Behind the right arm of a small fighting robot, a plate carries the undriven end of the arm's roll axis, which is the datum here. A ball bearing of 8 x 12 x 3.5 mm goes in from the arm's side, where the plate's face lies 18.8 mm behind the arm's middle. The plate is held only at its inboard end, on the rear face of a hub that reaches from 25 to 31 mm inboard. In the middle of that face, 28 mm inboard, are two M3 threads, 9.2 mm above and below the axis, and two 2.5 mm dowels that stand out 2.5 mm, one 4.6 mm above and one 13.8 mm below. When the shoulder's other drive stalls at 1.3 N m, the arm's two pivots, 43.6 mm apart, take it as a couple of 30 N. The chest wall is 31.5 mm inboard. The yearly need is one.

This plate is a short cantilever: 30 N at the bearing, 28 mm from the hub. Two dowels 18.4 mm apart take the couple and the push itself as 48 N each, or 8 MPa on the 2.5 mm that they stand out. Their holes go right through, 0.05 mm over the dowels, so the plate slips on by hand and the screws only hold it down.

ABS, milled to 6 mm, takes the bearing's 3.5 mm and leaves a 2.5 mm shoulder behind the outer ring. The press seat is 0.08 mm under size; the opening behind it, 10.8 mm wide, keeps the inner ring free.

The outline is 30 mm deep at the hub, where the bending is greatest. Below the axis it is rounded to 12.4 mm, and its outer end rises to a corner. On the outside, 1.5 mm is milled away between the rims to save weight. A strip of the same depth along the hub sets the two screw heads lower.

The part in CadQuery (millimetres):

```python
"""Right shoulder back plate."""

import math
import cadquery as cq

SHOULDER_X = 82.5
PLATE = 6
HORN_FACE, IDLE_FACE = 37.2, -0.4
FORK = (HORN_FACE - IDLE_FACE) / 2
OUTER = FORK + PLATE
BEARING_D = 12
BEARING_W = 3.5
BEARING_SHOULDER = 10.8
DOWEL_HOLE = 2.55
TIGHT, BREAK = 0.08, 0.5  # of a bearing in ABS; edge chamfer
FINE = 1.25
CLEARANCE = {1.6: 1.8, 2: 2.4, 3: 3.4}
CHEST_OUT = 51
SHOULDER_ROOT = CHEST_OUT + 0.5 - SHOULDER_X
HUB_TOP = 12
RECESS = 1.5
HUB_SCREW_Z, HUB_DOWEL_Z = 9.2, (-13.8, 4.6)


def front(y):
    """Sketch plane (x, z) at depth y; it extrudes forward."""
    return cq.Workplane("XZ", origin=(0, y, 0))


def belt(sketch, *wheels):
    """The outline that a belt takes, anticlockwise round wheels (x, y, r): r < 0 bends inward, r = 0 is a sharp corner."""
    pairs = list(zip(wheels, wheels[1:] + wheels[:1]))
    ways = [math.atan2(b[1] - a[1], b[0] - a[0]) + math.asin((a[2] - b[2]) / math.dist(a[:2], b[:2])) for a, b in pairs]

    def touch(wheel, way):
        return wheel[0] + wheel[2] * math.sin(way), wheel[1] - wheel[2] * math.cos(way)

    sketch = sketch.moveTo(*touch(wheels[0], ways[0]))
    for (a, b), come, go in zip(pairs, ways, ways[1:] + ways[:1]):
        sketch = sketch.lineTo(*touch(b, come))
        if b[2]:
            turn = (go - come) % math.copysign(math.tau, b[2])
            sketch = sketch.threePointArc(touch(b, come + turn / 2), touch(b, go))
    return sketch.close()


HUB_SCREWS = [(SHOULDER_ROOT + PLATE / 2, z) for z in (-HUB_SCREW_Z, HUB_SCREW_Z)]
HUB_DOWELS = [(SHOULDER_ROOT + PLATE / 2, z) for z in HUB_DOWEL_Z]


def shoulder_outline(sketch):
    return belt(sketch, (SHOULDER_ROOT, -18, 0), (0, 0, 12.4), (13.7, 17.2, 0.7), (SHOULDER_ROOT, HUB_TOP, 0))


def shoulder_recesses(sketch):
    """Lightening pockets between the rims, and the low strip for the hub's screws."""
    sketch = belt(sketch, (10.7, 14.1, FINE), (-3.2, 12.4, FINE), (0, 0, -11.4), (10.1, 7.8, FINE))
    sketch = belt(sketch, (-21.7, -13.1, FINE), (-9.2, -10.8, FINE), (-10.2, -8.9, FINE), (-21.7, -5.8, FINE))
    sketch = belt(sketch, (-21.7, 4.4, FINE), (-20.1, 10.3, FINE), (-21.7, 10.1, FINE))
    return sketch.moveTo(SHOULDER_ROOT + 2.5, 0).rect(8, 50)


def make_left_shoulder_back_plate():
    plate = shoulder_outline(front(OUTER)).extrude(PLATE)

    # Press seat for an MR128, with a shoulder under its outer ring alone.
    plate = (
        plate.copyWorkplane(front(FORK))
        .pushPoints([(0, 0)])
        .cboreHole(BEARING_SHOULDER, BEARING_D - TIGHT, BEARING_W)
    )
    plate = plate.faces("<Y").edges().chamfer(BREAK)

    plate = plate.cut(shoulder_recesses(front(OUTER)).extrude(RECESS))
    plate = plate.copyWorkplane(front(FORK)).pushPoints(HUB_SCREWS).hole(CLEARANCE[3])
    plate = plate.copyWorkplane(front(FORK)).pushPoints(HUB_DOWELS).hole(DOWEL_HOLE)
    return plate


left = make_left_shoulder_back_plate()

result = left.mirror("YZ")
```
